The drive tray of an integrated motor reaches forward over the stator like a shelf, and a thumb pushing in a plug loads it with up to 50 N. At 41.5 mm from the shelf's root its underside lies 1.08 mm above the stator's flat top and rises forward by 0.7°; there this part must let the shelf come to rest on the stator before it has sunk 0.4 mm, yet leave a gap when nobody pushes, so that size errors do not bend the shelf. Two open M2.5 threads come through the underside there, 15.5 mm to each side of the middle; 20,000 are needed a year, for indoor use.

A stop that only bears pressure now and then can be a flat piece of self-adhesive PET, cut on a steel-rule die and stuck under the shelf.

The thickness settles everything. Of the 1.08 mm, 0.75 mm is filled, so 0.33 mm stays open at rest. The slope changes this by only 0.05 mm over half the shim's length, and the front edge still lands within 0.4 mm.

The shim is 8 mm long and 24 mm wide. Even if it took the full 50 N, the pressure would be 50 / 192 = 0.26 N/mm², which neither film nor adhesive minds. The width supports the shelf on both sides of its middle, and each end stays more than 2 mm from the nearest thread. Corners rounded 1 mm are slower to peel.

The part in CadQuery (millimetres):

```python
"""Nose shim. Under the shelf, between the two threads: when a plug is pushed in, the overhang lands on the stator after 0.3."""

import cadquery as cq

SHIM_SIZE = (8, 24)
SHIM_T = 0.75

result = (
    cq.Workplane("XY")
    .box(*SHIM_SIZE, SHIM_T, centered=(True, True, False))
    .edges("|Z")
    .fillet(1)
)
```
